Central body of a small steering servo: gears above, motor and potentiometer below. Millimetres; x from the lead end, z from the servo's underside, all axes upright on the centre plane.
- Motor: x 27.95, can 12 × 10 × 15, front boss 4.0 × 0.7, with a 3.22 pinion reaching z 18.85.
- Potentiometer: x 11.6, 9.5 square, 4.8 high, collar 4.0 × 0.5, shaft 3.0.
- Pins, 1.2 across, tops at z 27.9: x 20.75 (14 long) and x 28.15 (8 long).
- Output wheel: x 11.6, bore 5.0 from z 19.9 to 22.65; pushes sideways with 40 N.
- First gear: x 20.75, 12.3 across, underside z 17.8, dropped on from above.
- Second gear: x 28.15, hollow hub, thrust face z 21.65.
- Top case: seam z 16.5, opening 33.8 × 13.2 with posts of 1.5 radius round the screws.
- Cover: seam z 1.7, lips 24 × 13 × 1 centred at x 19.55.
- Screws 1.4: x 1.65 and 33.85, y ±5.8.
- Grommet neck 5.7 × 3.3 at z 3.1.
- Bay 36 × 16; -10 to 50 °C; 200,000 a year.

Every shaft centre depends on this piece, so it is injection moulded in PBT-GF30, which is stiff and takes up little water. The room is cored from below up to a deck 0.8 thick.

The 40 N lands on a 4.94 boss in the output wheel's bore. Under it a bridge 5.4 wide thickens the deck to 1.5, and the boss's foot is rounded at 0.6.

The short pin stands almost over the motor, so a hood carries it above the pinion. The hood's flat side is 6.25 from the middle pin and lets the 12.3 gear drop past with 0.1 to spare. Both pins are 0.01 tight and stand on the floors of their seats.

Motor and potentiometer go in from below between crush ribs, which stand 0.04 into each side. Two snap hooks press the potentiometer against the deck; windows above their barbs let the mould reach them. The screw holes taper from both ends to 1.5 at half height, so two short core pins form each.

The model, in FreeCAD:

```python
"""Middle case."""

import math
import FreeCAD as App
import Part
from FreeCAD import Vector

length, width, corner_r = 35.5, 14.9, 0.7  # of the top case, at its mounting ears
base_length, base_width = 35.7, 15.1  # at the lower seam
mid_x = length / 2
draft_deg = 0.6
lean = math.tan(math.radians(draft_deg))
lower_seam_z, upper_seam_z = 1.7, 16.5
ear_z = 19.5
crown_z = 28.9
wall, side_wall = 1.5, 1.9  # middle case
top_wall = 0.8
top_post_r = 1.5
rib_wall = 0.9
deck_z, deck_under_z, deck_rim_z = 17.6, 16.8, 15.5  # the raised deck is the spigot for the top case
spigot_play, lead_in = 0.05, 0.3
skirt_in = (ear_z - upper_seam_z) * lean
deck_size = [size - 2 * (skirt_in + top_wall + spigot_play) for size in (length, width)]
screw_span_x, screw_span_y = 32.2, 11.6
screw_hole_d = 1.5
post_r = 1.75
lip_high, lip_long, lip_span = 1.0, 24.0, 13.0  # the cover's lips, in rebates of the side walls
lip_offset = 1.8  # toward the motor, so that the cover seats one way round only
pin_meet_z = (lower_seam_z + upper_seam_z) / 2  # the screw holes taper to here from both ends
output_centres, pin_centres, motor_centres = 9.15, 7.4, 7.2  # from the middle pin to the output, the end pin and the motor
out_x = 11.6
middle_x = out_x + output_centres  # first and third gear
end_x = middle_x + pin_centres  # second gear
motor_x = middle_x + motor_centres
first_face = 0.8
second_face = 1.2
output_mesh = 3.35
thrust_gap = 0.05
wheel_gap = 0.3  # between wheels that overlap: more than their end float can close
first_z = deck_z + 0.2
second_z = first_z + first_face + wheel_gap
third_z = second_z + second_face + wheel_gap
output_top_z = third_z + output_mesh
output_face = output_mesh + 0.5  # the wheel reaches below its pinion
output_z = output_top_z - output_face
pin_d = 1.2
pin_top_z = 27.9
middle_pin_long = 14
end_pin_long = 8
middle_seat_z = pin_top_z - middle_pin_long
end_seat_z = pin_top_z - end_pin_long
pin_press = 0.01
pin_boss_r = 1.5
grease_r, grease_deep = 3.3, 0.2  # a well in the deck, which also clears the first gear's gate marks
hood_r = 2.7
hood_top_z = 21.6
hood_cut = 1.15
hood_eave_z, hood_room_r, hood_room_z = 19.3, 1.85, 19.15
hub_bore_d = 5.0
journal_play = 0.06
stub_d = hub_bore_d - journal_play
stub_top_z = 22.6  # the deck's boss on which the wheel runs
bridge_z, bridge_wide, bridge_span, stub_foot_r = deck_under_z + wall, 5.4, 12.2, 0.6  # under that boss the deck is as thick as the wall
can_d = 12.0
can_flats = 10.0
can_play = 0.05
nose_d = 4.0
nose_play = 0.025
pot_side, pot_high, pot_collar_d, pot_collar_high, pot_play = 9.5, 4.8, 4.0, 0.5, 0.1
pot_shaft_d = 3.0
crush, crush_r, crush_long = 0.04, 0.5, 3.0  # ribs and barbs stand so far into what they grip
pot_crush_span = 7.4
hook_wide, hook_thick, hook_room = 3.6, 0.8, 1.0  # two snap hooks press the potentiometer against the deck
hook_barb, hook_nose, barb_deg = 0.3, 1.3, 25
window_wide, shut_deg = 1.4, 3.2  # windows in the deck over their barbs
cradle_z, motor_rib_span, pot_rib_z, pot_rib_span, pot_wall = 5.0, 4.0, 10.0, 5.0, 1.1
pot_z = deck_under_z - pot_high
lead_z = 3.1
notch_wide, notch_high = 5.4, 2.8
screw_places = [(mid_x + i * screw_span_x / 2, j * screw_span_y / 2) for i in (-1, 1) for j in (-1, 1)]


def profile(corners):
    """A closed wire through corners (point, radius), rounded where the radius is not 0."""
    bends = []
    for i, (point, radius) in enumerate(corners):
        if radius:
            back = (corners[i - 1][0] - point).normalize()
            ahead = (corners[(i + 1) % len(corners)][0] - point).normalize()
            half = back.getAngle(ahead) / 2
            trim = radius / math.tan(half)
            middle = point + (back + ahead).normalize() * (radius / math.sin(half) - radius)
            bends.append((point + back * trim, middle, point + ahead * trim))
        else:
            bends.append((point, None, point))
    edges = []
    for i, (start, middle, end) in enumerate(bends):
        edges.append(Part.LineSegment(bends[i - 1][2], start).toShape())
        if middle is not None:
            edges.append(Part.Arc(start, middle, end).toShape())
    return Part.Wire(edges)


def room_plan(long, wide, post, inset, z):
    """The room between the walls and the four screw posts, drawn in by the inset."""
    x, y = long / 2 - inset, wide / 2 - inset
    post_x, post_y = screw_span_x / 2 - post - inset, screw_span_y / 2 - post - inset
    quarter = [(x, post_y, 0.35 - inset), (post_x, post_y, post + inset), (post_x, y, 0.35 - inset)]
    corners = []
    for i, j, step in ((1, 1, 1), (-1, 1, -1), (-1, -1, 1), (1, -1, -1)):
        corners += [(Vector(mid_x + i * a, j * b, z), radius) for a, b, radius in quarter[::step]]
    return profile(corners)


def drafted(x, y, long, wide, radius, z0, z1, angle=draft_deg):
    """A block about (x, y) that has the given size at z0 and narrows toward z1."""
    sections = []
    for z in (z0, z1):
        inset = abs(z - z0) * math.tan(math.radians(angle))
        a, b = long / 2 - inset, wide / 2 - inset
        r = radius - inset if radius else 0
        sections.append(profile([(Vector(x + i * a, y + j * b, z), r) for i, j in ((-1, -1), (1, -1), (1, 1), (-1, 1))]))
    return Part.makeLoft(sections, True, True)


def corner_posts(reach, radius, z0, z1):
    """The four corners of the case, each reaching so far past its screw at z0 and widening toward z1."""
    beyond = 3
    size = 2 * (reach + beyond)
    return [drafted(mid_x + i * (screw_span_x / 2 + beyond), j * (screw_span_y / 2 + beyond), size, size, radius, z0, z1, -draft_deg)
            for i in (-1, 1) for j in (-1, 1)]


def across(side_view, wide, z0, taper=draft_deg):
    """A side view (x, z), as wide as given at z0 and drafted from there: upward, or downward for a negative taper."""
    zs = [z for _, z in side_view]
    half = [(wide / 2 - (z - z0) * math.tan(math.radians(taper)), z) for z in (min(zs) - 1, max(zs) + 1)]
    side = [Vector(x, -wide, z) for x, z in side_view]
    end = [Vector(-2 * length, y, z) for y, z in half + [(-y, z) for y, z in half[::-1]]]
    body = Part.Face(Part.makePolygon(side + side[:1])).extrude(Vector(0, 2 * wide, 0))
    return body.common(Part.Face(Part.makePolygon(end + end[:1])).extrude(Vector(4 * length, 0, 0)))


def turned(outline, x=0.0, y=0.0):
    """An outline (r, z) revolved about an upright axis; a third number rounds that corner."""
    corners = [(Vector(x + corner[0], y, corner[1]), corner[2] if len(corner) == 3 else 0) for corner in outline]
    return Part.Face(profile(corners)).revolve(Vector(x, y, 0), Vector(0, 0, 1), 360)


def hook_views():
    """Side views (x from the output's axis, z) of a snap hook and of the window over its barb, whose slope keeps the hook sprung."""
    face, tip, slope = pot_side / 2 + pot_play, pot_side / 2 - hook_barb, math.tan(math.radians(barb_deg))
    catch_z, tip_z = pot_z + crush + pot_play * slope, pot_z + crush - hook_barb * slope
    root = face + (deck_z - catch_z) * lean
    hook = [(root, deck_z), (face, catch_z), (tip, tip_z), (tip, tip_z - 0.25), (face + 0.1, catch_z - hook_nose),
            (face + hook_thick - 0.05, catch_z - hook_nose), (root + hook_thick, deck_z)]
    window = [(root, deck_z), (root - window_wide, deck_z), (root - window_wide + (deck_z - tip_z) * math.tan(math.radians(shut_deg)), tip_z), (tip, tip_z), (face, catch_z)]
    return hook, window


def hook_pair(view):
    return [across([(out_x + side * x, z) for x, z in view], hook_wide, deck_z, -shut_deg) for side in (-1, 1)]


def motor_nose_room():
    seat_r = (nose_d + nose_play) / 2
    return turned([(0, deck_under_z), (seat_r + 0.2, deck_under_z), (seat_r, deck_under_z + 0.2), (seat_r, deck_z), (hood_room_r, hood_room_z - 0.4),
                   (hood_room_r - 0.4, hood_room_z), (0, hood_room_z)], motor_x)


def crush_ribs():
    """Beads under the deck: four near the potentiometer's corners, four on the motor's flats."""
    inset, foot_z = crush_r - crush, deck_under_z - crush_long
    places = [(out_x + i * (pot_side / 2 + inset), j * pot_crush_span / 2) for i in (-1, 1) for j in (-1, 1)]
    places += [(motor_x + i * motor_rib_span / 2, j * (can_flats / 2 + inset)) for i in (-1, 1) for j in (-1, 1)]
    bead = [(0, deck_under_z), (crush_r, deck_under_z), (crush_r, foot_z), (crush_r - lead_in, foot_z - 1.2), (0, foot_z - 1.2)]
    return [turned(bead, *place) for place in places]


def lead_notch(out):
    """The grommet's notch in the end wall; it reaches so far outside."""
    top = lower_seam_z + notch_high
    return across([(-out - 0.4, lower_seam_z), (2 * wall, lower_seam_z), (2 * wall, top), (-out, top)], notch_wide, lead_z, shut_deg)


def motor_pocket():
    play = can_play + (deck_under_z - lower_seam_z) * lean
    can = Part.makeCone(can_d / 2 + play, can_d / 2 + can_play, deck_under_z - lower_seam_z, Vector(motor_x, 0, lower_seam_z))
    return can.common(drafted(motor_x, 0, 2 * can_d, can_flats + 2 * play, 0, lower_seam_z, deck_under_z))


def lower_room():
    """The hollow of the middle case, round its ribs."""
    deck_long, deck_wide = deck_size
    tall = drafted(mid_x, 0, base_length - 2 * wall, base_width - 2 * side_wall, corner_r, lower_seam_z, deck_rim_z)
    tall = tall.cut(corner_posts(post_r, post_r, lower_seam_z, deck_rim_z))
    rebate = drafted(mid_x + lip_offset, 0, lip_long + 2 * spigot_play, lip_span + 2 * spigot_play, 0.3, lower_seam_z, lower_seam_z + lip_high + 0.1, 3)
    recess = drafted(mid_x, 0, deck_long - 2 * rib_wall, deck_wide - 2 * (rib_wall + 0.3), corner_r, deck_rim_z, deck_under_z)
    recess = recess.cut(corner_posts(post_r + rib_wall, post_r, deck_rim_z, deck_under_z))
    cradle_xs = (motor_x - (can_d + wall) / 2 + 0.15, motor_x - motor_rib_span / 2, motor_x + motor_rib_span / 2)
    ribs = [drafted(x, 0, wall, width, 0, deck_under_z, cradle_z) for x in cradle_xs]
    pot_room = pot_side / 2 + pot_play
    gap = hook_wide / 2 + hook_room
    for i in (-1, 1):
        for j in (-1, 1):
            ribs.append(drafted(out_x + i * (pot_room + pot_wall / 2), j * (gap + width / 2) / 2, pot_wall, width / 2 - gap, 0, deck_under_z, pot_rib_z))
            ribs.append(drafted(out_x + i * pot_rib_span / 2, j * (pot_room + width / 4), rib_wall, width / 2, 0, deck_under_z, pot_rib_z))
    boss_high = deck_under_z - middle_seat_z + rib_wall
    pin_boss = Part.makeCone(pin_boss_r - 0.05, pin_boss_r, boss_high, Vector(middle_x, 0, deck_under_z - boss_high))
    room = tall.fuse([rebate, recess]).removeSplitter()
    room = room.cut(ribs + [pin_boss])
    room = room.fuse(motor_pocket()).removeSplitter()
    return room.cut(crush_ribs())


def hood():
    """It stands over the motor pinion and ends in the boss for the end pin; one side is flat, so that the first gear drops past it."""
    base_z, peak_z = first_z + first_face, hood_eave_z + hood_r - pin_boss_r + 0.1
    dome = turned([(0, deck_z), (hood_r + 0.2, deck_z), (hood_r + 0.19, base_z - 0.3), (hood_r, base_z), (hood_r - 0.02, hood_eave_z), (pin_boss_r - 0.1, peak_z), (0, peak_z)], end_x)
    back = across([(end_x - hood_cut, deck_z), (end_x + can_d, deck_z), (end_x + can_d, hood_top_z), (end_x - hood_cut + (hood_top_z - deck_z) * lean, hood_top_z)], width, deck_z)
    boss = Part.makeCone(pin_boss_r, pin_boss_r - 0.04, hood_top_z - base_z, Vector(end_x, 0, base_z))
    return dome.fuse(boss).removeSplitter().common(back)


def output_stub():
    """The boss on which the output wheel runs, blended into a bridge that takes the last mesh's force to both side walls."""
    r = stub_d / 2
    boss = turned([(0, deck_z), (bridge_span / 2, deck_z), (bridge_span / 2 - 0.1, bridge_z), (r + 0.15, bridge_z, stub_foot_r),
                   (r, output_z - 0.3), (r, stub_top_z - lead_in), (r - 0.15, stub_top_z), (0, stub_top_z)], out_x)
    return boss.common(drafted(out_x, 0, bridge_wide, width, 0, deck_z, crown_z))


walls = drafted(mid_x, 0, base_length, base_width, corner_r, lower_seam_z, upper_seam_z)
deck_levels = [(0, upper_seam_z), ((deck_z - lead_in - upper_seam_z) * lean, deck_z - lead_in), ((deck_z - upper_seam_z) * lean + lead_in, deck_z)]
deck = Part.makeLoft([room_plan(*deck_size, top_post_r + spigot_play, inset, z) for inset, z in deck_levels], True, True)
hooks, windows = map(hook_pair, hook_views())
collar_top, seat_r, bore_r = deck_under_z + pot_collar_high + 0.1, pot_collar_d / 2 + 0.02, pot_shaft_d / 2 + 0.1
pot_bore = turned([(0, deck_under_z), (seat_r + 0.2, deck_under_z), (seat_r, deck_under_z + 0.2), (seat_r, collar_top),
                   (bore_r + 0.06, collar_top), (bore_r, stub_top_z), (0, stub_top_z)], out_x)
pin_r = (pin_d - pin_press) / 2
seats = [turned([(0, floor), (pin_r, floor), (pin_r, mouth - 0.2), (pin_r + 0.1, mouth), (0, mouth)], x)
         for x, floor, mouth in ((middle_x, middle_seat_z, first_z - thrust_gap), (end_x, end_seat_z, hood_top_z))]
mouth_r = screw_hole_d / 2 + (upper_seam_z - pin_meet_z) * lean
holes = [turned([(0, lower_seam_z), (mouth_r, lower_seam_z), (screw_hole_d / 2, pin_meet_z), (mouth_r, upper_seam_z), (0, upper_seam_z)], *place) for place in screw_places]

# Raised gear deck, the room under it, and the potentiometer's two snap hooks
case = walls.fuse(deck).removeSplitter()
case = case.cut(lower_room())
case = case.fuse(hooks).removeSplitter()
case = case.cut(windows)
# On the deck: the output's boss on its bridge, the hood and the first gear's thrust face
case = case.fuse([output_stub(), hood()]).removeSplitter()
well_z = deck_z - grease_deep
case = case.cut(Part.makeCylinder(grease_r, grease_deep, Vector(middle_x, 0, well_z)))
case = case.fuse(Part.makeCylinder(pin_boss_r, first_z - thrust_gap - well_z, Vector(middle_x, 0, well_z))).removeSplitter()
# Seats, screw holes and the grommet's notch
case = case.cut([motor_nose_room(), pot_bore, *seats, *holes, lead_notch(0.5)])

result = case.removeSplitter()
Part.show(result)
```
